We need the underside of a model servo closed, 200,000 times a year. Measure in mm from the output axis (x 0, lead toward +x) and the case's base level (z 0); nothing may hang below z -2.

The middle case meets this part at z 6.2 on a 21.8×11.2 outline ending at x 5.7, with lips that reach 0.8 lower, 0.55 inside the outline. The motor, 8×10, axis x -9.88, ends at z 1.0 and its 3.0 rear bush at z 0.75. A board 9 wide, x -5.6 to 4.15, underside z 6.3, needs support.

One 1.0 screw comes down at (-14.9, 0) to z 3.5 and must hold here. Two go up at (4.5, ±4.4), their 2.0×1.1 heads bearing at z 3.2.

Three 0.85 wires, side by side, leave at the output's end under a tongue 3.0 wide, whose 45 degree jaw lies on x+z=8.6. A tug must stop there.

The motor nearly fills the width, so the tray's wall thins to 0.51 mm beside it. I mould the cover in plain nylon, which our shop can run that thin. The floor is 0.7 mm, with a shallow recess that clears the rear bush.

Toward the lead the floor rises to a step at z 3.2. The two upward screws bear there, and their heads end at z 2.1, clear of the base. The third screw cuts its thread in a boss with a 0.85 mm pilot and reaches 2.7 mm into it.

For the lead, the end wall is slotted, and a 45 degree sill faces the tongue's jaw across 0.65 mm. That squeezes the 0.85 mm wires by a quarter. The slot's sides lean 3 degrees, so the tool can shut off cleanly.

Four ribs on the side walls end 0.1 mm under the board's edges and keep it up. Rebates take the middle case's lips, with 0.5 mm of wall outside them.

The model, in build123d:

```python
"""Bottom cover."""

import collections
import functools
import math
from build123d import *

WIDTH = 11.2
MOTOR_END, LEAD_END = -16.1, 5.7
LENGTH, CASE_X = LEAD_END - MOTOR_END, (LEAD_END + MOTOR_END) / 2
CORNER_R = 0.9
EDGE_R = 0.2
DRAFT, END_DRAFT, SHUT_OFF = 0.5, 1, 3
SLOPE = math.tan(math.radians(DRAFT))
LOWER_SEAM = 6.2
CHAMFER_X, CHAMFER_Z = 0.6, 1.1
STEP_X, STEP_Z = 3.3, 3.2
WALL, SIDE_WALL = 0.7, 1.0
SWELL = 0.007  # of the nylon shells, from dry as moulded to damp in room air
LEAD_IN = 0.15
SLIP = 0.03
INSIDE_R = 0.25
REBATE, LIP_H, LIP_GAP = 0.5, 0.8, 0.1  # wall left outside a lip; height of the lips; room at their ends
CORNER_LIP_X, CORNER_LIP_Y, SIDE_LIP_X = -12.8, 1.5, (-3.9, 1.5)
TIP_GAP = 0.12  # round the motor's rear bush
NOTCH_W = 3.1
JAW_X, GRIP_GAP, SILL_LAND = 5.4, 0.65, 0.2  # the tongue's jaw and the sill slope at 45 degrees and squeeze the lead by a quarter
REST_X, REST_W, REST_Y = (-4.6, 2.2), 0.7, 4.1  # ribs under the board's edges
SCREW_INSET = 1.2
UPPER_SCREW = (MOTOR_END + SCREW_INSET, 0)
LOWER_SCREWS = [(LEAD_END - SCREW_INSET, side * (WIDTH / 2 - SCREW_INSET)) for side in (-1, 1)]
CLEAR_D, PILOT_D, PILOT_DEPTH, BOSS_R = 1.3, 0.85, 3.5, 1.2
Stage = collections.namedtuple("Stage", "module pinion wheel shift pinion_addendum wheel_addendum thinning")
STAGES = [Stage(0.2, 8, 31, 0.4, 0.82, 1.16, 0.13), Stage(0.25, 10, 38, 0.4, 0.92, 1.15, 0.06),
          Stage(0.25, 12, 36, 0.3, 0.97, 1.06, 0.06), Stage(0.4, 7, 23, 0.3, 0.91, 0.99, 0.04)]
CENTRES = [stage.module * (stage.pinion + stage.wheel) / 2 * (1 - SWELL / 2 if number else 1) for number, stage in enumerate(STAGES)]
PIN_X = -CENTRES[3]
MOTOR_X = PIN_X - CENTRES[0]
MOTOR_FLATS = 8
MOTOR_BUSH_D = 3.0
MOTOR_POCKET_D = 10.18
UP = (Align.CENTER, Align.CENTER, Align.MIN)


def above(z):
    return Plane.XY.offset(z)


def below(z):
    return Plane((0, 0, z), x_dir=(1, 0, 0), z_dir=(0, 0, -1))


def plan(plane, inset=0.0):
    """The case's outline, or a line that far inside it."""
    with BuildSketch(plane) as outline:
        with Locations((CASE_X, 0)):
            RectangleRounded(LENGTH - 2 * inset, WIDTH - 2 * inset, max(CORNER_R - inset, 0.25))
    return outline.sketch


def post(place, radius, z0, z1):
    """A round post or core pin with draft: it has that radius at z0 and narrows toward z1."""
    with BuildPart() as body:
        with Locations(above(z0) if z1 > z0 else below(z0)):
            with Locations((place[0], place[1] if z1 > z0 else -place[1])):
                Cone(radius, radius - SLOPE * abs(z1 - z0), abs(z1 - z0), align=UP)
    return body.part


def mouth(place, diameter, z, way, size=LEAD_IN):
    """The lead-in of a hole that starts at z and runs up (1) or down (-1)."""
    with BuildPart() as body:
        with Locations(Plane((*place, z), z_dir=(0, 0, way))):
            Cone(diameter / 2 + size, diameter / 2 - size, 2 * size, align=UP)
    return body.part


def notch(play=0.0, bottom=STEP_Z):
    """The lead's slot in the bottom cover, seen from the end; with play, the tongue that fills it."""
    top, foot = NOTCH_W / 2 - play, NOTCH_W / 2 - play - (LOWER_SEAM - bottom) * math.tan(math.radians(SHUT_OFF))
    with BuildSketch(Plane.YZ.offset(LEAD_END)) as outline:
        Polygon((-foot, bottom), (foot, bottom), (top, LOWER_SEAM), (-top, LOWER_SEAM), align=None)
    return outline.sketch


def rim_zone(inset, x0, x1, y0=0.0):
    """The two strips of the lower seam, from that inset inward, between x0 and x1 and beyond y0."""
    with BuildSketch(above(LOWER_SEAM)) as zone:
        add(plan(Plane.XY, inset))
        with Locations(*[((x0 + x1) / 2, side * (y0 + WIDTH / 2)) for side in (-1, 1)]):
            Rectangle(x1 - x0, WIDTH, mode=Mode.INTERSECT)
    return zone.sketch


def board_rests(plane, places):
    """Ribs on both side walls that reach under the board's edges."""
    with BuildSketch(plane) as ribs:
        with Locations(*[(x, side * WIDTH / 2) for x in places for side in (-1, 1)]):
            Rectangle(REST_W, WIDTH - 2 * REST_Y)
    return ribs.sketch


def bottom_profile():
    """Side view: a deep tray under the motor, a chamfer and a step under the lead. It runs on past the seam."""
    lean, high = math.tan(math.radians(END_DRAFT)), 2 * LOWER_SEAM
    with BuildSketch(Plane.XZ) as profile:
        Polygon((MOTOR_END + lean * LOWER_SEAM, 0), (CHAMFER_X, 0), (STEP_X, CHAMFER_Z), (STEP_X, STEP_Z),
                (LEAD_END - SLOPE * (LOWER_SEAM - STEP_Z), STEP_Z), (LEAD_END + SLOPE * LOWER_SEAM, high), (MOTOR_END - lean * LOWER_SEAM, high), align=None)
    return profile.sketch


@functools.cache
def bottom_skin():
    half = WIDTH / 2
    with BuildPart() as skin:
        extrude(bottom_profile(), amount=WIDTH, both=True)
        with BuildSketch(Plane.YZ):
            Polygon((-half + SLOPE * LOWER_SEAM, 0), (half - SLOPE * LOWER_SEAM, 0), (half, LOWER_SEAM), (-half, LOWER_SEAM), align=None)
        extrude(amount=LENGTH, both=True, mode=Mode.INTERSECT)
        fillet([edge for edge in skin.edges() if edge.bounding_box().max.Z > LOWER_SEAM - 0.01 > edge.bounding_box().min.Z], CORNER_R)
        fillet([edge for edge in skin.edges() if edge.bounding_box().max.Z < CHAMFER_Z + 0.01 and edge.center().X < STEP_X - 0.01], EDGE_R)
    return skin.part


def bottom_room():
    with BuildPart() as room:
        extrude(plan(below(LOWER_SEAM), SIDE_WALL), amount=LOWER_SEAM, taper=DRAFT)
        extrude(offset(bottom_profile(), -WALL, kind=Kind.INTERSECTION, mode=Mode.PRIVATE), amount=WIDTH, both=True, mode=Mode.INTERSECT)
        fillet([edge for edge in room.edges() if edge.bounding_box().max.Z < CHAMFER_Z + WALL and edge.center().X < CHAMFER_X + WALL + 1 and abs(edge.center().X - CHAMFER_X) > WALL], INSIDE_R)
        add(post((MOTOR_X, 0), MOTOR_POCKET_D / 2, LOWER_SEAM, WALL))
        add(post((MOTOR_X, 0), MOTOR_BUSH_D / 2 + TIP_GAP, WALL, WALL - LIP_GAP))  # clears the motor's rear bush
        # Rebates for the middle case's lips, and the ribs that keep the board up
        extrude(rim_zone(REBATE, SIDE_LIP_X[0] - LIP_GAP, SIDE_LIP_X[1] + LIP_GAP), amount=-LIP_H - LIP_GAP)
        extrude(rim_zone(REBATE, MOTOR_END, CORNER_LIP_X + LIP_GAP, CORNER_LIP_Y - LIP_GAP), amount=-LIP_H - LIP_GAP)
        extrude(board_rests(below(LOWER_SEAM), REST_X), amount=LOWER_SEAM, taper=-DRAFT, mode=Mode.SUBTRACT)
        add(post(UPPER_SCREW, MOTOR_X - MOTOR_FLATS / 2 - SLIP - UPPER_SCREW[0], WALL, LOWER_SEAM), mode=Mode.SUBTRACT)
        for place in LOWER_SCREWS:
            add(post(place, BOSS_R, STEP_Z, LOWER_SEAM), mode=Mode.SUBTRACT)
    return room.part


with BuildPart() as cover:
    add(bottom_skin())
    add(bottom_room(), mode=Mode.SUBTRACT)
    # The lead's slot is open through the step, past a sloping sill
    extrude(notch(), amount=STEP_X - LEAD_END, mode=Mode.SUBTRACT)
    foot = JAW_X - GRIP_GAP * math.sqrt(2)
    with BuildSketch(Plane.XZ):
        Polygon((STEP_X - WALL, STEP_Z), (foot - SILL_LAND, STEP_Z), (foot - SILL_LAND, STEP_Z + SILL_LAND),
                (STEP_X, STEP_Z + foot - STEP_X), (STEP_X - WALL, STEP_Z + foot - STEP_X), align=None)
    extrude(amount=NOTCH_W / 2, both=True)
    add(post(UPPER_SCREW, PILOT_D / 2, LOWER_SEAM, LOWER_SEAM - PILOT_DEPTH), mode=Mode.SUBTRACT)
    add(mouth(UPPER_SCREW, PILOT_D, LOWER_SEAM, -1), mode=Mode.SUBTRACT)
    for place in LOWER_SCREWS:
        add(post(place, CLEAR_D / 2, LOWER_SEAM, STEP_Z), mode=Mode.SUBTRACT)

result = cover.part
```
